The back of our robot's upper arm is open between its two side plates, and fingers and cables can get in. It needs a cover over the middle of its length, removable with one hex key. We build 300 arms a year, for indoor benches.

Dimensions run along the arm from the shoulder pivot, then up from the pivot line toward the back. The plates' outer faces are 52.6 mm apart and their top edges lie at 54.5. Both plates have M3 threads at (59.5, 50.5) and (137, 50.5). The heads of other M3 cap screws, 5.5 mm across, stand on the plates at 41.75, 52.25, 147.75 and 158.25 along, all at height 51; they stay in place. A stick-on cable clip, 12 mm wide with a foot 18.5 mm tall, needs a flat spot on the left side at 101. The cover carries no load beyond a hand's push.

With no load to carry, 1 mm of 5052 is enough, and it bends to a 1 mm inside radius. The blank is laser-cut and folded twice into a channel 141.5 mm long, then powder-coated white. Inside it measures 52.6 mm, so the flanks spring over the plates and sit tight before the four M3 screws go in.

The flanks reach 14 mm down from the back, just far enough to take the screws at height 50.5. That brings them across the other screws' heads. Each head gets an open notch 7.2 mm wide, which leaves 0.85 mm around it, so the cover lifts straight off while those screws stay tight. Between the notches and the bend, 1 mm sheet wants about 3 mm, or folding bulges the notches' tops. A back at 57.5 would leave only 0.9 mm, so it stands at 61, which leaves 4.4 mm. Between each pair a 3.3 mm tongue remains, with rounded corners. The left flank is plain around 101 mm for the clip, whose foot needs 18.5 mm and sits from 40.5 to 59. A back at 60 would do for the notches, but its bend would start at 58, under the foot; at 61 it starts at 59. Ending at 47 like the rest, the flank would be flat over only 12 mm, so between 94 and 108 along it reaches down to 39, which gives 20 mm.

CAD program (build123d, mm):

```python
"""Upper cover."""

import math
from build123d import *

DRIVE_B = 6
DRIVE_LIP = 1.2
THIN_SHIM = 0.5
SIDE_T = 3
FORE_Y = 18
FORE_BEARING_Y = FORE_Y - DRIVE_LIP
UPPER_Y = FORE_BEARING_Y + DRIVE_B + THIN_SHIM
BAR_PITCH = 10.5
UPPER_BARS = [(47, 51), (153, 51), (66, -2.5), (151, -2.5)]  # cross bars between the plates; the cover is notched round the screws of the first two
UPPER_COVER, UPPER_COVER_TOP, UPPER_COVER_SCREWS = (28, 169.5), 61, [(59.5, 50.5), (137, 50.5)]  # the top keeps the bend clear of notches and clip
LINK_COVER_T, LINK_COVER_LOW, NOTCH, COVER_CORNER = 1, 47, 7.2, 5
CLIP_SPAN, CLIP_LOW = (94, 108), 39  # here the left flank reaches lower, for the cable clip's foot
X = Vector(1, 0, 0)
Z = Vector(0, 0, 1)


def blend(sketch, radius, *points):
    """Rounds the sketch's corners that lie nearest to the points."""
    fillet([sketch.vertices().sort_by_distance((*p, 0))[0] for p in points], radius)


def folded(points, thickness, radius):
    """The section of a sheet that lies to the left of the line through points, bent with this inner radius."""
    ways = [(Vector(b) - Vector(a)).normalized() for a, b in zip(points, points[1:])]
    sides = []
    for depth in (0, thickness):
        edges, last = [], Vector(points[0]) + Z.cross(ways[0]) * depth
        for corner, a, b in zip(points[1:], ways, ways[1:]):
            left, half = a.cross(b).Z > 0, math.radians(a.get_angle(b)) / 2
            reach = radius + thickness if left else -radius
            centre = Vector(corner) - a * abs(reach) * math.tan(half) + Z.cross(a) * reach
            arc = [centre - Z.cross(way) * (reach - depth) for way in (a, (a + b).normalized(), b)]
            edges += [Edge.make_line(last, arc[0]), Edge.make_three_point_arc(*arc)]
            last = arc[2]
        sides.append([*edges, Edge.make_line(last, Vector(points[-1]) + Z.cross(ways[-1]) * depth)])
    return Face(Wire([*sides[0], *sides[1], Edge.make_line(sides[0][0] @ 0, sides[1][0] @ 0), Edge.make_line(sides[0][-1] @ 1, sides[1][-1] @ 1)]))


def bar_screws(bars):
    return [(u + s * BAR_PITCH / 2, v) for u, v in bars for s in (-1, 1)]


span = UPPER_COVER
top = UPPER_COVER_TOP
inside = UPPER_Y
bars = UPPER_BARS
screws = UPPER_COVER_SCREWS

half = inside + SIDE_T + LINK_COVER_T
notches = bar_screws(bars[:2])
with BuildPart() as cover:
    # The left flank lies at +z
    extrude(Plane.YZ.offset(span[0]) * folded([(LINK_COVER_LOW, -half), (top, -half), (top, half), (CLIP_LOW, half)], LINK_COVER_T, LINK_COVER_T), span[1] - span[0], dir=X)
    with BuildSketch() as flank:
        with Locations((span[0], LINK_COVER_LOW)):
            Rectangle(span[1] - span[0], top - LINK_COVER_LOW + 1, align=Align.MIN)
        with Locations((CLIP_SPAN[0], CLIP_LOW)):
            Rectangle(CLIP_SPAN[1] - CLIP_SPAN[0], top - CLIP_LOW, align=Align.MIN)
        with Locations(*[(u, v - NOTCH) for u, v in notches]):
            SlotCenterToCenter(2 * NOTCH, NOTCH, rotation=90, mode=Mode.SUBTRACT)
        blend(flank, 1.4, *[(u + s * NOTCH / 2, LINK_COVER_LOW) for u, _ in notches for s in (-1, 1)])
        blend(flank, COVER_CORNER - 1, *[(u, LINK_COVER_LOW) for u in span], *[(u, CLIP_LOW) for u in CLIP_SPAN])
        with Locations(*screws):
            Circle(3.2 / 2, mode=Mode.SUBTRACT)
    extrude(amount=half + 1, both=True, mode=Mode.INTERSECT)

result = cover.part
```
